Upper half of a mower's watertight housing, and its control panel. Datum: lawn under the drive axle's middle; nose is -y; mm.

- Tub rim through (±72, -385), (±72, -322), (±140, -300), (±140, 62), (±95, 115). On it, at z = 148, lies a 4 mm cord, 2.3 outside that line, to be squeezed to 3.
- Bosses for 4.2 screws, tops at z = 154: (0, -395), (±82, -369), (±109, -320), (±150, -258), (±150, -152), (±150, -46), (±150, 46), (±125, 95), (±58, 125).
- Dial shaft, 12 mm, at (0, -202): ±160 degrees, nine clicks at radius 22.
- Stop stem, 9 mm, at (0, -24).
- Display 72 x 20 at (0, -100); keys at x = ±10 and ±30, y = -78.
- Rubber mounts, 20 mm, on (±152, 75, 174), 52 N each.
- Outer shell's pegs, 14 mm, at (±38, -374), foot z = 159, stopped after 10 lengthwise, 8 sideways.
- Dial plate, 100 x 100 x 2.4, sunk into the panel round the dial; 2.9 screws from below, on sealing washers, at (±41, -161) and (±41, -243).
- Console board, top at z = 205; 2.9 screws from below at (±56, -108) and (±56, -16).
- Sensor board, 1.6 thick, on edge at y = -374, upper edge z = 153.7.
- M12 cable glands at (±110, -230) and (±110, -180); M12 breather at (-60, 70).
- Hosing, sun. 20,000 a year.

One piece has to seal the housing and carry every control, so I mould it in ASA, which stands the sun, with 3 mm walls.

The flange lies on the bosses at z = 154. A tongue, 2.6 mm wide, reaches down to 151 and squeezes the cord to 3 mm. The screws stand outside the cord, so their holes need no seals.

A raised island brings the panel up to the hand. The dial sits in a well with its floor at 200.5, where nine dimples give the clicks and a block ends the turn. The shaft's bore is about 12.3 at its top, under a pocket for an O-ring; the stop stem's bore has such a pocket too. Gutters lead out of the well and the stop button's pocket. The well's two pass under the dial plate, whose underside comes down to z = 199.55 at its front edge. A floor at 199.4 would leave them a slit of 0.15 mm there, and the well wouldn't drain, so their floor lies at 197.4, which leaves 2.15 mm.

Each rear mount stands on a hat that is open below, so its screw is driven from underneath. Two oval rings with drain slits catch the shell's pegs. The keys get 14 mm holes for a film to bend into, and the display a recess for its pane.

The part in CadQuery (millimetres):

```python
"""Lid."""

import math
import cadquery as cq

DECK_Y, DECK_Z, DECK_SLOPE = -60, 226, 0.108  # the console's deck is level behind DECK_Y, and falls toward the nose
UP = cq.Vector(0, 0, 1)


def deck_z(y):
    return DECK_Z + DECK_SLOPE * min(y - DECK_Y, 0)


DRAFT = 1  # degrees, where a call gives no other; ribs have 0.5
SCREWS = {2.9: (6.4, 2.3, 3.3), 3.5: (7.4, 2.7, 4.1), 4.2: (8.6, 3.3, 4.8)}  # thread-forming screw: boss, pilot hole, clearance hole


def lean(height, draft=DRAFT):
    return abs(height) * math.tan(math.radians(draft))


def pairs(points):
    """Each point and its mirror image on the right side."""
    return [(side * p[0], *p[1:]) for p in points for side in (1, -1)]


def group(*parts):
    """Several bodies on one stack, for a single union or cut."""
    return cq.Workplane().newObject([solid for part in parts for solid in part.solids().vals()])


def mirrored(*parts):
    return group(*parts, *[part.mirror("YZ") for part in parts])


def placed(part, plane):
    return part.newObject([shape.moved(cq.Location(plane)) for shape in part.vals()])


def peg(at, d, tip, root, draft=DRAFT):
    """A round boss or core pin along z: d across at the height tip, and growing by its draft toward root."""
    height, start, way = abs(root - tip), cq.Vector(at[0], at[1], tip), cq.Vector(0, 0, root - tip)
    if not draft:
        return cq.Workplane(obj=cq.Solid.makeCylinder(d / 2, height, start, way))
    return cq.Workplane(obj=cq.Solid.makeCone(d / 2, d / 2 + lean(height, draft), height, start, way))


def outline(points, z=0, grow=0):
    """A closed outline through corners (x, y, radius) listed anticlockwise, grown outward."""
    edges, arcs = [], []
    for a, b, c in zip(points[-1:] + points[:-1], points, points[1:] + points[:1]):
        p = cq.Vector(b[0], b[1], z)
        come, go = (p - cq.Vector(a[0], a[1], z)).normalized(), (cq.Vector(c[0], c[1], z) - p).normalized()
        turn = math.atan2(come.cross(go).z, come.dot(go))
        out = (come + go).cross(UP).normalized()
        p = p + out * (grow / math.cos(turn / 2))
        r = b[2] + math.copysign(1, turn) * grow if len(b) > 2 and b[2] else 0
        reach = r * math.tan(abs(turn) / 2)
        arcs.append((p - come * reach, p - out * math.copysign(r / math.cos(turn / 2) - r, turn), p + go * reach) if r else (p,))
    for arc, following in zip(arcs, arcs[1:] + arcs[:1]):
        if len(arc) > 1:
            edges.append(cq.Edge.makeThreePointArc(*arc))
        edges.append(cq.Edge.makeLine(arc[-1], following[0]))
    return cq.Wire.assembleEdges(edges)


def oblong(x0, x1, y0, y1, r=0):
    return [(x0, y0, r), (x1, y0, r), (x1, y1, r), (x0, y1, r)]


def slab(points, tip, root, draft=DRAFT, grow=0):
    """An outline drawn along z: as given (and grown) at the height tip, and growing by its draft toward root."""
    if not draft:
        return cq.Workplane(obj=cq.Solid.extrudeLinear(outline(points, tip, grow), [], cq.Vector(0, 0, root - tip)))
    return cq.Workplane(obj=cq.Solid.makeLoft([outline(points, tip, grow), outline(points, root, grow + lean(root - tip, draft))], True))


def web(a, b, thick, tip, root, draft=0.5):
    """A rib from a to b in plan, thick at its tip."""
    across = cq.Vector(b[1] - a[1], a[0] - b[0], 0).normalized() * (thick / 2)
    return slab([(p[0] + s * across.x, p[1] + s * across.y) for p, s in ((a, 1), (b, 1), (b, -1), (a, -1))], tip, root, draft)


BUFFERS = [(162, -282, 144), (152, 75, 174)]  # the shell floats on four rubber buffers: x, y, height of the foot
BUFFER_D = 20
BUFFER_THREAD = 6
BUMP_PEG, BUMP_PEG_D, BUMP_PEG_Z, BUMP, SIDE_BUMP = (38, -374), 14, 159, 10, 8  # each peg carries a magnet, and travels so far in its ring
LIGHT_SCREW = 2.9


def along_x(part):
    """Turns a solid that is drawn in (y, z) and along z, to run along x."""
    return placed(part, cq.Plane.named("YZ"))


BOARD = 1.6
PENNY_WASHER = (4.3, 20, 1.25)  # DIN 522
BIG_SCREW = 4.2
RIM_Z = 148
CUTTER_Y = -202
DIAL_TURN = 160  # degrees each way, in four clicks
JOURNAL_D = 12
JOURNAL_Z = 188
JOURNAL_TOP = 204


def both_sides(half):
    """An outline from the corners of its left half, nose first."""
    return [*half, *[(-p[0], *p[1:]) for p in half[::-1]]]


TUB_HALF, TUB_NOSE, TUB_TAIL, NOSE_HALF = 140, -385, 115, 72
TUB = both_sides([(NOSE_HALF, TUB_NOSE, 14), (NOSE_HALF, -322, 16), (TUB_HALF, -300, 18), (TUB_HALF, 62, 30), (95, TUB_TAIL, 30)])  # at the rim
TUB_WALL = 3.4
RIM_WIDE = 7
JOINT_Z = 154
GROOVE = 4.6
SEAL_CORD = 4
TONGUE = 2.6
LID_SCREWS = [(0, TUB_NOSE - 10), *pairs([(82, -369), (109, -320), (150, -258), (150, -152), (150, -46), (150, 46), (125, 95), (58, 125)])]
SENSOR_RIB_X = 48


def band(inner, outer, tip, root, draft=DRAFT):
    """A strip along the tub's rim, between two distances from it."""
    return slab(TUB, tip, root, draft, outer).cut(slab(TUB, root, tip, draft, inner - lean(root - tip, draft)))


LID_WALL, LID_TOP, DOME_TOP = 3, 157, 180
DOME = both_sides([(TUB_HALF - 6, -95, 20), (TUB_HALF - 6, 60, 24), (92, TUB_TAIL - 6, 24)])
ISLAND = oblong(-70, 70, -285, 28, 25)
LID_RIBS = [*[((71, y), (TUB_HALF - 5, y)) for y in (-255, -205, -155, -110)], ((20, -366), (20, -286)), ((84, -296), (84, -100))]
LID_BAND, LID_BAND_END = (2, 10), -90  # thick and deep: it runs inside the tub's wall, and keeps the flat front down on the seal
PANEL_Y, PANEL_Z, PANEL_SLOPE, PANEL_BANK = -108, 215.5, 0.094, 42
PANEL = cq.Plane(origin=(0, PANEL_Y, PANEL_Z), xDir=(1, 0, 0), normal=(0, -PANEL_SLOPE, 1))  # the sunken panel; its plan is given from its origin
PANEL_PLAN = both_sides([(53, -151, 17), (53, -62, 200), (42, 45, 8)])
DISPLAY_Y, WINDOW, PANE_LAP, PANE_THICK = -100, (72, 20), 3, 1
KEYS, KEY_HOLE = [(x, -78) for x in (-30, -10, 10, 30)], 14  # the overlay spans each hole, and bends in it
PLATE_HALF = 50
PLATE_CORNER = 14
PLATE_WALL = 2.4
PLATE_SCREWS, PLATE_BOSS, PLATE_CUP = [(x, CUTTER_Y + y) for x in (41, -41) for y in (41, -41)], 9, 2.2
DIAL_R = 33
DIAL_TOP = 229
DIAL_FLOOR, CLICK_R, CLICKS, CLICK_DEEP = 200.5, 22, 9, 1
PLUNGER_BOSS = 11
CONSOLE_TOP = 205
CONSOLE_SCREWS = pairs([(56, -108), (56, -16)])
STOP_Y = -24
STOP_TRAVEL = 2
STOP_BASE = (41.5, -47.5, -1)
STOP_STEM = 9
STOP_GUIDE_D = 17
STOP_GUIDE_TOP = 238
SWITCH_TIP = 11
SWITCH_PRESSED = 1.9
STOP_STEM_END = CONSOLE_TOP + SWITCH_TIP - SWITCH_PRESSED + STOP_TRAVEL + PENNY_WASHER[2]
STOP_FLOOR = STOP_STEM_END + LID_WALL  # of the cap's pocket: pressed at an edge, the cap tilts, and its rim stays clear until it has switched
DRAINS = [*[(oblong(x - 2, x + 2, -300, CUTTER_Y - 22), DIAL_FLOOR - 3.1) for x in (22, -22)], (oblong(-2, 2, STOP_BASE[2] - 2, 40), STOP_FLOOR - 0.5)]  # gutters from the dial's well, deep enough to pass under the dial plate, and from the stop cap's pocket
GLANDS, BREATHER = pairs([(110, -230, LID_TOP), (110, -180, LID_TOP)]), (-60, 70, DOME_TOP)  # the lift sensors' leads and the shell's
RING_WALL, RING_TOP, FORK_DEEP, FORK_MOUTH = 2.5, BUMP_PEG_Z + 4, 12, 8


def panel_z(y):
    return PANEL_Z + PANEL_SLOPE * (y - PANEL_Y)


def sunk(points, depth, grow=0):
    """A recess in the panel, given in plan."""
    above = cq.Workplane(PANEL).workplane(offset=-depth).rect(400, 400).extrude(80)
    return slab(points, 190, 240, 0, grow).intersect(above)


def window(grow=0):
    return oblong(-WINDOW[0] / 2 - grow, WINDOW[0] / 2 + grow, DISPLAY_Y - WINDOW[1] / 2 - grow, DISPLAY_Y + WINDOW[1] / 2 + grow, 4 + grow)


PLATE = oblong(-PLATE_HALF, PLATE_HALF, CUTTER_Y - PLATE_HALF, CUTTER_Y + PLATE_HALF, PLATE_CORNER)
STOP_POCKET = oblong(-STOP_BASE[0] - 0.8, STOP_BASE[0] + 0.8, STOP_BASE[1] - 0.8, STOP_BASE[2] + 0.8, 2.5)


def lid_form(wall):
    """What rises from the lid's flange, or its hollow."""
    foot = JOINT_Z - 1 if wall else JOINT_Z + 1
    dome = slab(DOME, DOME_TOP - wall, foot, 4, -wall).edges(">Z").fillet(7 - wall)
    over_deck = along_x(slab([(-300, deck_z(-300) - wall), (DECK_Y, DECK_Z - wall), (DECK_Y, 240), (-300, 240)], -90, 90, 0))
    island = slab(ISLAND, DECK_Z - wall, foot, 2.5, -wall).cut(over_deck)
    return dome.union(island).cut(group(
        placed(slab(PANEL_PLAN, -wall, 14, PANEL_BANK, wall * 0.4), PANEL),
        sunk(PLATE, PLATE_WALL + wall, 0.5 + wall),
        peg((0, CUTTER_Y), 2 * (DIAL_R + 2 + wall), DIAL_FLOOR - wall, DIAL_TOP),
        slab(STOP_POCKET, STOP_FLOOR - wall, DECK_Z + 1, DRAFT, wall),
        *[slab(plan, floor - wall, DECK_Z + 1, DRAFT, wall) for plan, floor in DRAINS],
    ))


def plate_boss_foot(at):
    return round(panel_z(at[1])) - PLATE_BOSS


def buffer_stand():
    """The seat of a rear buffer: a hat beside the rim, open below for its screw."""
    *at, top = BUFFERS[1]
    inboard = (at[0] - 26, at[1] - 15)
    return peg(at, BUFFER_D + 2 * LID_WALL, top, JOINT_Z).union(group(
        web(at, inboard, BUFFER_D + 4, LID_TOP, JOINT_Z),
        web(at, inboard, 2.2, top - 2, LID_TOP - 1),
    ))


def bump_ring():
    """It ends the travel of the shell's peg; a slit drains it."""
    x, y = BUMP_PEG
    wide, long = BUMP_PEG_D / 2 + SIDE_BUMP, BUMP_PEG_D / 2 + BUMP
    plan = oblong(x - wide, x + wide, y - long, y + long, wide - 1)
    return slab(plan, RING_TOP, JOINT_Z, DRAFT, RING_WALL).cut(group(
        slab(plan, LID_TOP, RING_TOP + 1, 0.5, -0.02),
        web(BUMP_PEG, (x - 2 * wide, y), 3, LID_TOP, RING_TOP + 1),
    ))


def board_fork():
    """Its V finds the sensor board's upper edge as the lid comes down."""
    x, y, slot, tip = SENSOR_RIB_X + 6, BUMP_PEG[1], BOARD / 2 + 0.1, JOINT_Z - FORK_DEEP
    side = [(y + FORK_MOUTH / 2 + 0.5, tip - 1), (y + slot + 0.1, JOINT_Z - 5), (y + slot, JOINT_Z)]
    mouth = along_x(slab(side + [(2 * y - a, z) for a, z in side[::-1]], 0, 70, 0))
    return web((x, y - 6), (x, y + 8), 2, tip, JOINT_Z + 1).cut(mouth)


def make_lid():
    clear = SCREWS[BIG_SCREW][2]
    small_boss, small_pilot, small_clear = SCREWS[LIGHT_SCREW]
    dial, stop, stand = (0, CUTTER_Y), (0, STOP_Y), BUFFERS[1]
    lug = CLICK_R * math.sin(math.radians(180 - DIAL_TURN)) - PLUNGER_BOSS / 2 - 0.02

    lid = slab(TUB, LID_TOP, JOINT_Z, DRAFT, RIM_WIDE).union(group(
        lid_form(0),
        *[peg(at, 12, LID_TOP, JOINT_Z) for at in LID_SCREWS],
        mirrored(buffer_stand()),
    ))
    buffer_seat = peg(stand, BUFFER_D, stand[2] - LID_WALL, JOINT_Z - 1).union(peg(stand, BUFFER_THREAD + 0.6, stand[2] + 1, JOINT_Z, 0))
    lid = lid.cut(group(lid_form(LID_WALL), mirrored(buffer_seat)))

    foot, sensor_y = JOINT_Z - LID_BAND[1], BUMP_PEG[1]
    gaps = [slab(oblong(-TUB_HALF, TUB_HALF, *span), JOINT_Z + 2, foot - 1) for span in ((sensor_y - 2, sensor_y + 2), (LID_BAND_END, TUB_TAIL))]
    lid = lid.union(group(
        mirrored(*[web(a, b, 1.8, JOINT_Z - 8, JOINT_Z + 1) for a, b in LID_RIBS]),
        band(-TUB_WALL - 0.7 - LID_BAND[0], -TUB_WALL - 0.7, foot, JOINT_Z + 1, 0.5).cut(group(*gaps)),
    ))

    # tongue, rings for the shell's pegs, forks for the sensor board
    lid = lid.union(group(
        band((GROOVE - TONGUE) / 2, (GROOVE + TONGUE) / 2, RIM_Z + 0.75 * SEAL_CORD, JOINT_Z + 1),
        mirrored(bump_ring(), board_fork()),
    ))

    # bearings of the dial and the stop cap, the dial's end stop, bosses and cups for screws
    lid = lid.union(group(
        peg(dial, JOURNAL_D + 7.6, JOURNAL_TOP, DIAL_FLOOR - 1),
        peg(dial, JOURNAL_D + 6, JOURNAL_Z, DIAL_FLOOR - 1),
        slab(oblong(-lug, lug, CUTTER_Y + CLICK_R - 5, CUTTER_Y + CLICK_R + 4), DIAL_FLOOR + 3, DIAL_FLOOR - 1, 0),
        peg(stop, STOP_GUIDE_D, STOP_GUIDE_TOP, STOP_FLOOR - 1),
        *[peg(at, small_boss, CONSOLE_TOP, deck_z(at[1]) - 1.5) for at in CONSOLE_SCREWS],
        *[peg(at, small_boss + 5.4, plate_boss_foot(at) - PLATE_CUP, panel_z(at[1]) - PLATE_WALL - 1.5) for at in PLATE_SCREWS],
    ))

    dial_bore = (
        peg(dial, JOURNAL_D + 0.25, JOURNAL_TOP, JOURNAL_Z - 1, 0.5)
        .union(peg(dial, JOURNAL_D + 3.3, JOURNAL_TOP - 2.6, JOURNAL_TOP + 1, 0))
        .union(peg(dial, JOURNAL_D + 0.2, JOURNAL_Z + 3.2, JOURNAL_Z - 1, 30))
    )
    stop_bore = peg(stop, STOP_STEM + 0.35, STOP_STEM_END - 1, STOP_GUIDE_TOP, 0.5).union(peg(stop, STOP_STEM + 3.5, STOP_GUIDE_TOP - 2.6, STOP_GUIDE_TOP + 1, 0))
    clicks = (
        cq.Workplane("XY", origin=(0, CUTTER_Y, DIAL_FLOOR - CLICK_DEEP + 2.8))
        .polarArray(CLICK_R, -90, 360, CLICKS, rotate=False)
        .sphere(2.8)
    )
    return lid.cut(group(
        dial_bore,
        stop_bore,
        clicks,
        *[peg(at, clear, JOINT_Z - 1, LID_TOP + 1, 0) for at in LID_SCREWS],
        *[peg(at, 12.3, at[2] - 4, at[2] + 1, 0) for at in (*GLANDS, BREATHER)],
        *[peg(at, small_pilot - 0.15, deck_z(at[1]) - LID_WALL - 0.5, CONSOLE_TOP - 1, 0.5) for at in CONSOLE_SCREWS],
        *[peg(at, KEY_HOLE, 210, 222, 0) for at in KEYS],
        slab(window(), 208, 222, 0).union(sunk(window(PANE_LAP + 0.2), PANE_THICK)),
        *[peg(at, small_boss + 0.5, plate_boss_foot(at), plate_boss_foot(at) + 9).union(peg(at, small_clear, plate_boss_foot(at) + 1, plate_boss_foot(at) - 3, 0)) for at in PLATE_SCREWS],
    ))


result = make_lid()
```
